Cover the neck of a robot whose head nods 36° each way and turns. All heights are from the nod axis. The cover moves with the nod. It sits on the turn actuator, an upright case 30 mm across whose top face is at 37.5 mm, with M2.5 threads on a 12.2 mm radius at 0, 90 and 270°; a 17 mm horn turns in the middle and carries the head from 41 mm up. The nod actuator lies on the nod axis and stays with the torso, and its farthest corner is 33 mm from the centre. The torso's collar leaves room for a ball of 39 mm radius about that centre. For the neck it has an opening 56 mm wide and 86 mm from front to back, whose front and back edges are 11 mm above the axis. The torso's flat top lies at 19 mm below the axis, and the top edge of the computer's board at 15 mm below it, 36 mm in front. The robot works outdoors in dust; 3,000 covers a year.

A part that nods past fixed neighbours inside and outside should be round about the nod axis. The lower half is therefore a piece of a sphere, 38 mm in radius outside and 36 inside. It clears the actuator's corner by 3 mm and keeps its gap to the collar at every angle. Above it runs a 53 mm tube with a flat top.

The hem ends 12 mm above the axis. At full nod its low side dips to 11.5 mm below the axis, clear of the torso's top at 19 and 3.5 mm from the edge of the computer's board. On the other side the hem lifts to 31 mm above the axis and leaves a gap of 29 mm to the collar's edge; even upright, 7 mm stay open at the front and back. The sleeve alone would let the dust in there, and a skirt long enough to close the gap would strike the board. So a gaiter closes it, of stretch fabric 0.3 mm thick with a polyurethane coating. It is bonded inside the hem and to the collar's inner wall outside the 39 mm ball, with an elastic adhesive free of solvents, which could crack the PC-ABS. At the front and back it is 21 mm wide between its bonds: just taut on the low side, and stretched to 35 mm on the lifted one. It passes under the hem; a hem at 9 mm would dip to within 1 mm of the board's edge and chafe it there.

The collar's designer is asked to keep a band 5 mm wide free for the gaiter round the opening, at the front and back from 5 mm above the axis downward. Sleeve, gaiter and collar are bonded on the bench and go on from above as one.

It is a PC-ABS moulding, 2 mm thick, drawn along the neck. The top has a 17.6 mm hole for the horn, and three countersunk holes through which M2.5 screws hold it to the actuator. With flush heads it stays 1.5 mm below the head.

The part in OpenSCAD (millimetres):

```openscad
// Neck sleeve.

$fn = 180;
eps = 0.01;

NECK_YAW = 47;
WALL = 2;  // of the moulded covers
WALL_FILLET = WALL / 2;  // in the corner where two walls meet
CLEAR = 2.9;  // for the 2.5 screws
SUNK_HEAD = 2.24;  // ISO 10642: head diameter over thread size

HORN_D = 17;
HORN_T = 3.5;
SCREW = 2.5;
CASE_SCREWS_R = 12.2;
CASE_SCREWS = [0, 90, 270];
NECK_D = 53;
HEAD_FOOT = -6;
TURN_SERVO = NECK_YAW + HEAD_FOOT;
CROWN = TURN_SERVO - HORN_T + WALL;

// the dust gaiter is bonded inside the hem, and passes between it and the computer's board
SKIRT_R = 38;
SKIRT_Z = 12;

function polar(radius, angle) = radius * [cos(angle), sin(angle)];

// a countersunk hole down from z = 0
module sunk(size, thickness, above = 1) {
    r = CLEAR / 2;
    sink = SUNK_HEAD * size / 2;
    translate([0, 0, -thickness - 0.5])
        cylinder(r = r, h = thickness + 0.5 + above);
    translate([0, 0, r - sink])
        cylinder(r1 = r, r2 = sink + above, h = sink - r + above);
}

// the outer body for a wall of 0, else the room inside that wall
module neck_form(wall, crown_fillet = 0) {
    r = NECK_D / 2 - wall;
    top = CROWN - wall;
    ball = SKIRT_R - wall;
    foot = SKIRT_Z - wall / 2;
    hem_angle = asin(foot / ball);
    throat_angle = acos((r + 0.2) / ball);
    lean = atan(0.2 / (top - ball * sin(throat_angle)));
    fillet = WALL_FILLET + wall;
    steps = 24;

    skirt = [for (i = [0:steps])
        polar(ball, hem_angle + (throat_angle - hem_angle) * i / steps)];
    centre = [r - crown_fillet / tan(45 + lean / 2), top - crown_fillet];
    crown = crown_fillet > 0
        ? [for (i = [0:steps]) centre + polar(crown_fillet, lean + (90 - lean) * i / steps)]
        : [[r, top]];

    rotate_extrude()
        intersection() {
            offset(r = -fillet) offset(delta = fillet)
                polygon(concat([[-1, foot]], skirt, crown, [[-1, top]]));
            square(2 * SKIRT_R);
        }
}

difference() {
    neck_form(0);
    neck_form(WALL, WALL_FILLET);

    // the horn
    translate([0, 0, 30])
        cylinder(d = HORN_D + 0.6, h = 20);

    for (a = CASE_SCREWS)
        rotate([0, 0, a])
            translate([CASE_SCREWS_R, 0, CROWN])
                sunk(SCREW, WALL);
}
```
